Needed: a carrier that holds a small camera in the front wall of a rover, 150 a year.

- Datum: the lens axis on the wall's inner face, y up.
- The camera is 26 mm square and weighs 17 g. Its back lies level with the wall's inner face.
- In its back are two M2 threads, 4.5 mm deep, at x ±7, y 0. A cable outlet 5 mm across leaves at the centre.
- The wall has M3 threads at (-9, -20.5) and (9, 20.5).
- Motor bodies start 15.3 mm either side of the axis and come within 1.9 mm of the wall. Between them there is room for screw heads.
- A hard landing loads the camera with about 2 N.
- It works in a dry, closed box.

Since the camera's back is level with the wall, a flat plate can bridge both, with no bends. It is laser-cut from 1.52 mm 5052-H32 and tumbled; inside a dry box it needs no coating.

The width of 28 mm keeps plate and screw heads between the motors. The height of 50 mm reaches both wall threads, with 4.5 mm from each hole's centre to the edge. These two screws sit diagonally across the camera, so the plate is held on both sides of it.

An M2 × 5 screw passes the sheet and enters the camera by 3.5 mm, short of the thread's 4.5 mm end. The 7 mm centre hole leaves 1 mm round the cable outlet. With only 2 N to carry, the sheet's strength is not in question.

The part in build123d (millimetres):

```python
"""Camera bracket, as seen from outside the box: x to the right, y up. z = 0 is the face toward the inside of the box; the face at z = BRACKET_T lies on the wall and the camera's back."""

from build123d import *

COVER_CORNER = 3
CLEAR = {2: 2.4, 3: 3.4, 4: 4.5}
CAMERA_SCREWS = [(-7, 0), (7, 0)]
BRACKET_W, BRACKET_H, BRACKET_T = 28, 50, 1.52  # a plate on the wall's inner face, which comes out between the motors
BRACKET_SCREWS, BRACKET_CABLE_HOLE = [(-9, -20.5), (9, 20.5)], 7

with BuildPart() as bracket:
    with BuildSketch():
        RectangleRounded(BRACKET_W, BRACKET_H, COVER_CORNER)
    extrude(amount=BRACKET_T)
    Hole(BRACKET_CABLE_HOLE / 2)
    with Locations(CAMERA_SCREWS):
        Hole(CLEAR[2] / 2)
    with Locations(BRACKET_SCREWS):
        Hole(CLEAR[3] / 2)

result = bracket.part
```
